- Turns in a small centrifugal pump that feeds a drone's spray nozzle.
- Datum: the shaft's shoulder; z toward the inlet.
- Shaft: 4.9 mm with one flat 1.95 mm from its axis, up to z = 6.3; then an M3 thread to z = 11.5, for a lock nut 4 mm high and 5.5 mm across flats. The shoulder is 6 mm across.
- Chamber: round, at least 51.4 mm across, from z = -0.5 (motor face) to z = 12 (floor). The inlet is a 16 mm hole in the middle of the floor; the outlet is at the side.
- 6,000 rpm; 0.05 N m, 0.1 N m at its peak. About 1 bar wanted.
- Pesticide with wettable powder, which must not clog it.
- Two per aircraft: 6,000 a year.

Pressure follows rim speed. At 46 mm the rim runs at 14.5 m/s, and ½ρu² is about 1 bar. That leaves at least 2.7 mm round it for the flow to the outlet.

Powder would pack a closed wheel, so it is open: a 2.5 mm disc with six straight vanes, 2.2 mm thick and 8.5 mm high. They begin 8 mm from the axis, at the edge of the inlet. The vanes clear the floor by 1 mm and the disc clears the motor's face by 0.5 mm. This shape leaves a plain two-part mould, and acetal keeps its size in water.

The hub is 6.5 mm long, 0.2 mm more than the shaft's flatted part, so the nut clamps it against the shoulder. Alone, the nut would have too little to press on: at its flats it overlaps the 5 mm bore by only 0.25 mm, and would bite into the acetal. So a stainless M3 washer, 7 mm across and 0.5 mm thick, goes under it and overlaps the bore by 1 mm; the nut then ends at z = 11, still on the thread. The shoulder overlaps the bore by only 0.5 mm and may still sink into the acetal, but by no more than the 0.2 mm, as the washer then meets the end of the flatted part; the disc still clears the motor's face by 0.3 mm. The bore has a matching flat. At 0.1 N m it carries about 100 N, roughly 10 MPa, which acetal bears.

The model, in CadQuery:

```python
"""Impeller. z = 0 is the disc's vaned face and z points toward the motor, so the shaft's shoulder is at z = 2.5."""

import cadquery as cq

DRAFT = 1

disc = cq.Workplane("XY").circle(46 / 2).extrude(2.5)

# an M3 washer, 7 across, lies between the hub's end and the nut
hub = cq.Workplane("XY").circle(10 / 2).extrude(4, taper=DRAFT).mirror("XY")

vanes = (
    cq.Workplane("XY")
    .polarArray((8 + 22.5) / 2, 0, 360, 6)
    .rect(22.5 - 8, 2.2)
    .extrude(8.5, taper=DRAFT)
    .mirror("XY")
)

# A round with one flat, which carries the torque.
bore = (
    cq.Workplane("XY", origin=(0, 0, -4))
    .moveTo(2, -1.5)
    .lineTo(2, 1.5)
    .threePointArc((-2.5, 0), (2, -1.5))
    .close()
    .extrude(4 + 2.5)
)

result = disc.union(hub).union(vanes).cut(bore)
```
